- One of two upright arms that carry a wafer-sensing frame and tilt with it by 4.2°.
- Datum: the tilt axis, and the arm's own middle plane.
- Pivot: a Ø8 journal from the inner side, with a flanged polymer bush 8 x 10, 8 mm long behind its flange. The neighbouring bearing block is 8.1 mm inward of the middle plane.
- Top: the frame sits 211 mm above the axis, held by an M5 x 25 screw from above through 12 mm, 1 mm forward of the axis.
- Tail: a lug sits on the front face, 96 mm below the axis, on an M4 screw from behind.
- A Ø1.2 sensor lead arrives from the inner side 72 mm up and must reach the frame protected. A cover strip's three M2.5 screws are at −12, 85 and 182 mm, 3 mm outward.
- Worst load: 5.6 N m about the axis if the frame jams. 400 a year.

A straight bar does all of this: 15.88 mm plate of 6061, milled 14 mm wide and 314 mm long, from 103 mm below the axis to the frame's seat. Should one arm take the whole 5.6 N m, the section at the bush sees about 12 MPa. The depth is there for stiffness, since the sensors sit far above the pivot.

The bush's seat is bored 9.98 mm for a press fit and 9.5 mm deep. It is blind, so the outer face stays closed, and 4.5 mm of wall remains.

The lead lies in a groove 3.5 mm wide and deep in the rear face. It is set 3 mm inward, which leaves room for the strip's screws on the other side. A 12 mm high mouth opens it to the inner face at 72 mm, and it runs out at the top into the frame.

The tail's M4 screw is counterbored from behind, so its head is sunk. Outline and groove are cut first, then the bush's seat; the end is tapped in a jig.

The model, in OpenSCAD:

```openscad
// Left mapper arm.

$fn = 96;
eps = 0.01;

TIGHT = 0.02;  // a press fit's hole is reamed or bored so much under size
LEAD_IN = 0.5;  // chamfer at the mouth of a seat
FOIL = 0.76;

BUSH_OUTSIDE = 10;
BUSH_LENGTH = 9;
MAPPER_T = 15.88;
MAPPER_FOOT = -103;
MAPPER_JOINT = 211;
MAPPER_SILL = 12;
MAPPER_ARM_W = 14;

// for the sensor leads
GROOVE = 3.5;
GROOVE_Y = -3;
GROOVE_MOUTH = 72;
GROOVE_MOUTH_W = 12;
GROOVE_R = 1.6;

// screws: diameter, pitch, length, grip
MAPPER_SCREW = [5, 0.8, 25, MAPPER_SILL];
MAPPER_SCREW_X = 1;
STRIP_SCREW = [2.5, 0.45, 6, FOIL];
STRIP_HOLE_Y = 3;
STRIP_HOLES = [for (k = [-1:1]) 85 + k * 97];

TAIL_ROD_Z = -96;
TAIL_LUG_GRIP = 11.5;
TAIL_LUG_CLEARANCE = 4.5;
TAIL_LUG_COUNTERBORE = 8;

function thread_depth(screw) = ceil(2 * (screw[2] - screw[3] + 1.5 * screw[1])) / 2;

// The rectangle between the two values of u and of v, with rounded corners.
module rect(u, v, radius) {
    translate([u[0] + radius, v[0] + radius])
        offset(r = radius)
            square([u[1] - u[0] - 2 * radius, v[1] - v[0] - 2 * radius]);
}

// A round cutter from z0 to z1.
module drill(d, z0, z1) {
    translate([0, 0, z0])
        cylinder(d = d, h = z1 - z0);
}

// Chamfers the mouth of a hole; z points out of the hole.
module lead_in(d, size = LEAD_IN) {
    translate([0, 0, -size - eps])
        cylinder(r1 = d / 2 - eps, r2 = d / 2 + size + eps, h = size + 2 * eps);
}

// Blind tapped hole under the parting face.
module tap(screw) {
    depth = thread_depth(screw);
    drill(screw[0], -depth, eps);
    drill(screw[0] - screw[1], -depth - 3 * screw[1], eps);
}

module groove_profile() {
    mouth = [GROOVE_MOUTH - GROOVE_MOUTH_W / 2, GROOVE_MOUTH + GROOVE_MOUTH_W / 2];
    rect([GROOVE_Y - GROOVE / 2, GROOVE_Y + GROOVE / 2], [mouth[0], MAPPER_JOINT + GROOVE], GROOVE_R);
    rect([-MAPPER_ARM_W, GROOVE_Y + GROOVE / 2], mouth, GROOVE_R);
}

module right_mapper_arm() {
    difference() {
        translate([-MAPPER_T / 2, -MAPPER_ARM_W / 2, MAPPER_FOOT])
            cube([MAPPER_T, MAPPER_ARM_W, MAPPER_JOINT - MAPPER_FOOT]);

        // seat of the bush, blind
        translate([0, -MAPPER_ARM_W / 2, 0])
            rotate([90, 0, 0]) {
                drill(BUSH_OUTSIDE - TIGHT, -BUSH_LENGTH - 0.5, eps);
                lead_in(BUSH_OUTSIDE - TIGHT);
            }

        // groove for the sensor lead
        translate([-MAPPER_T / 2 - eps, 0, 0])
            rotate([90, 0, 90])
                linear_extrude(GROOVE + eps)
                    groove_profile();

        // mapping frame screw
        translate([MAPPER_SCREW_X, 0, MAPPER_JOINT])
            tap(MAPPER_SCREW);

        // strip screws
        for (z = STRIP_HOLES)
            translate([-MAPPER_T / 2, STRIP_HOLE_Y, z])
                rotate([0, -90, 0])
                    tap(STRIP_SCREW);

        // tail lug screw, its head counterbored
        translate([MAPPER_T / 2, 0, TAIL_ROD_Z])
            rotate([0, -90, 0]) {
                drill(TAIL_LUG_CLEARANCE, -eps, MAPPER_T);
                drill(TAIL_LUG_COUNTERBORE, TAIL_LUG_GRIP, MAPPER_T + eps);
            }
    }
}

mirror([0, 1, 0])
    right_mapper_arm();
```
